A rucksack-type frame for a wearable lifting arm needs a joint where a level cross tube meets an upright tube; 30 are needed a year. Both tubes are 19 mm in outside diameter. Taking the crossing of their axes as datum, the cross tube ends 11 mm from the upright's axis and holds an M5 threaded plug, reached by a screw from the far side of the upright. A strut meets the upright 20 mm lower, at right angles to both tubes. It has a 9.85 mm spigot, 30 mm long, that passes right through the upright; its 12 mm shoulder bears 15 mm behind the upright's axis, and a 15 mm washer, screwed to the spigot's end, bears 15 mm in front of it. The arm can twist the strut sideways about the upright with up to 64 N m. Use is indoors, against clothing.

Three directions meet here, with bores that cross. Milling that from solid takes several set-ups, and thirty a year never pay for a mould, so I sinter it from PA12 powder.

The upright runs through a 24 mm sleeve, 56 mm long, with a 19.3 mm bore: 0.3 mm of play for a printed hole and a 2.35 mm wall. The cross tube enters a 23 mm socket and is held over 19 mm of its length. Opposite, a 12 mm boss carries the M5 screw that draws the tube home.

The strut's load is the hard one, at up to 64 N m. Nylon should not take that alone, so a 10.2 mm hole lets the spigot pass through to the metal upright. The tee keeps the strut square and is held between shoulder and washer on its two 15 mm faces, 30 mm apart. The spigot is just as long, so the washer lands on its end and the screw's pull stays in metal; the nylon is not clamped hard. Small lead-ins at the hole help the spigot in.

The part in CadQuery (millimetres):

```python
"""Tee."""

import cadquery as cq

CLEAR = {3: 3.4, 4: 4.5, 5: 5.5, 6: 6.6}
WIDE_WASHER = (5.3, 15, 1.2)
CROSS_GAP = 11
TEE_D, TEE_BORE, TEE_UP, TEE_DOWN, TEE_SOCKET, TEE_BOSS, TEE_SEAT = 24, 19.3, 26, 30, 30, 20, 15
STRUT_DROP = 20
STRUT_SPIGOT = 10


def rod_x(start, diameter, length):
    return cq.Workplane("YZ", origin=(start, 0, 0)).circle(diameter / 2).extrude(length)


def rod_y(diameter):
    return cq.Workplane("XZ", origin=(0, 0, -STRUT_DROP)).circle(diameter / 2).extrude(TEE_SEAT, both=True)


def rod_z(diameter):
    return cq.Workplane("XY", origin=(0, 0, -TEE_DOWN)).circle(diameter / 2).extrude(TEE_DOWN + TEE_UP)


result = (
    rod_z(TEE_D)
    .edges("%CIRCLE")
    .chamfer(1)
    .union(rod_x(0, TEE_D - 1, -TEE_SOCKET))
    .union(rod_x(0, 12, TEE_BOSS))
    .union(rod_y(WIDE_WASHER[1]))
    .cut(rod_z(TEE_BORE))
    .cut(rod_x(-CROSS_GAP, TEE_BORE, -TEE_SOCKET))
    .cut(rod_x(TEE_BOSS, CLEAR[5], -(TEE_BOSS + TEE_SOCKET)))
    .cut(rod_y(STRUT_SPIGOT + 0.2))
    .faces("<Y or >Y")
    .edges(cq.selectors.RadiusNthSelector(0))
    .chamfer(0.3)
)
```
